The robot's battery pack must stay put when someone carries the robot upside down, and the space above it is the only place left for two small boards. One part should do both jobs.

All positions are from the pan axis. The pack is 56 by 69, centred at (64.5, 8.5), 295 g. Its top lies 1.4 below the tops of three floor posts, which are 8 across, have M3 threads, and stand at (62, −30.3), (50, 47.3) and (72, 47.3). Two foam pads, 34 by 14 and 2 thick, go between pack and clamp, centred 22 either side of the pack's middle.

The servo controller, 33 by 42, sits at (62, 6) with holes at ±14 and ±18.5. The amplifier, 30 by 20, sits at (62, −27) with holes at (−12, −7) and (12, 7) from its middle. Both take 2.2 tapping screws and have solder points underneath. The robot's cover leaves 20 above the posts. We build 100 a year.

A plate across the three posts does both jobs. It is 4 mm thick and 38 by 76 mm, so that it lies under both boards, with 9 mm wide arms that reach the two posts beyond its edge.

The plate sits hard on the posts, so they set the squeeze on the foam: 2 mm pads in a 1.4 mm gap. Tightening the screws further can't press on the cells. Upside down the pack weighs only 2.9 N.

The boards stand on six bosses 3 mm high, which keep their solder points off the plate. The screw at (62, −30.3) lies under the amplifier: a button head 1.65 mm high would leave 1.35 mm, and solder points can stand out nearly 2 mm and short on it. So that hole has a 90° countersink, 6.7 mm wide at the top, for a flush M3 x 10 countersunk screw, which leaves the full 3 mm. The other two posts lie clear of the boards and take M3 x 10 button heads. The pilot holes run right through boss and plate, 7 mm in all, so a 6.5 mm tapping screw never bottoms.

It is printed in PETG, flat with the bosses up, without supports. A bent metal plate would be thinner, but it would need six separate spacers and insulation over the cells.

The model, in build123d:

```python
"""Battery clamp. Holds the pack between its pads, and carries the servo controller and the amplifier."""

from build123d import *

SLIP = 0.2  # a side, where a part is pushed into a print
M3_CLEAR = 3.4
M3_SINK = 6.72
BOSS_D = 9
SMALL_PILOT = 1.75
SMALL_BOSS = 5.5
LIP_T = 1.8
COMPUTER_AT = (31, -66)
AV_NOSE = 2.5
AMP_AT = (62, -27)
AMP_HOLES = [(-12, -7), (12, 7)]
CONTROLLER_AT = (62, 6)
CONTROLLER_HOLES = [(x, y) for x in (-14, 14) for y in (-18.5, 18.5)]
GUARD_X = COMPUTER_AT[0] + AV_NOSE + 1
PACK_W = 56
PACK_L = 69
PACK_AT = (GUARD_X + LIP_T + SLIP + PACK_W / 2, 8.5)
CLAMP_W, CLAMP_L, CLAMP_AT, CLAMP_T, CLAMP_BOSS, POST_D = 38, 76, (63, 0), 4, 3, 8
CLAMP_POSTS = [(x, PACK_AT[1] + side * (PACK_L + POST_D + 0.6) / 2) for x, side in ((62, -1), (50, 1), (72, 1))]
CUT = Mode.SUBTRACT


def moved_by(points, x, y):
    return [(u + x, v + y) for u, v in points]


def rod(d, a, b, at=((0, 0),), on=Plane.XY, mode=Mode.ADD):
    """Cylinders from a to b along the plane's normal."""
    with Locations(*[on.location * Pos(u, v, (a + b) / 2) for u, v in at]):
        Cylinder(d / 2, abs(b - a), mode=mode)


holes = moved_by(CONTROLLER_HOLES, *CONTROLLER_AT) + moved_by(AMP_HOLES, *AMP_AT)
with BuildPart() as clamp:
    with BuildSketch():
        with Locations(CLAMP_AT):
            RectangleRounded(CLAMP_W, CLAMP_L, 3)
        for x, y in CLAMP_POSTS:
            with Locations((x, (y + PACK_AT[1]) / 2)):
                SlotCenterToCenter(abs(y - PACK_AT[1]), BOSS_D, rotation=90)
    extrude(amount=CLAMP_T)
    rod(SMALL_BOSS, CLAMP_T, CLAMP_T + CLAMP_BOSS, holes)
    rod(SMALL_PILOT, 0, CLAMP_T + CLAMP_BOSS, holes, mode=CUT)
    rod(M3_CLEAR, 0, CLAMP_T, CLAMP_POSTS, mode=CUT)
    with Locations((*CLAMP_POSTS[0], CLAMP_T)):  # countersunk, so that the amplifier's solder points clear the screw
        Cone(M3_CLEAR / 2, M3_SINK / 2, (M3_SINK - M3_CLEAR) / 2, align=(Align.CENTER, Align.CENTER, Align.MAX), mode=CUT)

result = clamp.part
```
